Near its open top, each fixed mast upright of an autonomous forklift needs backing on the fork-side flange, and a point to hoist the mast by. The upright is a steel channel 114.3 × 50.8 mm, 12.7 mm thick. Measured from its top end, its back and that flange's outer face, a roller presses the flange outwards from inside with 7.3 kN from the payload, 87.5 mm down and 35 mm from the back. The moving carriage passes 36.9 mm outside the flange. A shackle with an 11 mm pin lifts up to 2 kN on each upright during assembly. There are two uprights per truck, so 600 parts a year.

At the open top nothing but the channel's web holds the flange against the roller. A plate welded upright on the flange's outer face stiffens it there. It is 19 mm thick and flush with the channel's back, so it covers the 12.7 mm web and 6 mm of free flange beside it, which shortens the roller's lever on the flange from 22 to 16 mm.

It runs from 2 to 275 mm below the top, well past the roller on both sides. Its depth grows from 13 mm near the foot to 30 mm at the top, which leaves 7 mm to the passing carriage.

The deep end has room for a 12 mm lifting hole. The usual 1 t shackle with an 11 mm pin opens only 17 mm and would not go over the 19 mm plate, so the rib's top 35 mm is milled down to 15 mm from one face, which leaves the shackle 2 mm of play. The step faces outwards on one upright and inwards on the other, so one part serves both. The roller presses 50 mm below the step, where the rib has its full thickness. The shackle's ears, about 23 mm across, come within 4 mm of the flange, so the welds along the rib end at the step. With 14 mm of metal above the hole, 2 kN over 2 × 14 × 15 mm² is 5 MPa. The outline is laser-cut from S355; the step is milled and the hole drilled in one clamping.

The model, in CadQuery:

```python
"""Mast rib, drawn lying flat.

x = -6.85 is the outer face of the upright's flange, and +x points to the forks.
y is the height above the floor, with the upright's top end at 1675; z is the plate's thickness.
"""

import cadquery as cq

T19 = 19.05
CHANNEL = (114.3, 50.8, 12.7)
OUTER_X = -64
OUTER_TOP = 1675
EYE_T = 15  # thickness left round the lifting hole, for a shackle that opens 17

rear = OUTER_X + CHANNEL[0] / 2
rib = (
    cq.Workplane("XY")
    .polyline([(rear, 1400), (rear + 13, 1410), (rear + 30, OUTER_TOP - 2), (rear, OUTER_TOP - 2)])
    .close()
    .moveTo(rear + 15, OUTER_TOP - 22)
    .circle(6)
    .extrude(T19)
    .edges("|Z and >X")
    .fillet(12)
)

# milled step for the shackle's ears
step = cq.Workplane("XY", origin=(rear, OUTER_TOP - 37, EYE_T)).box(40, 40, T19, centered=False)

result = rib.cut(step)
```
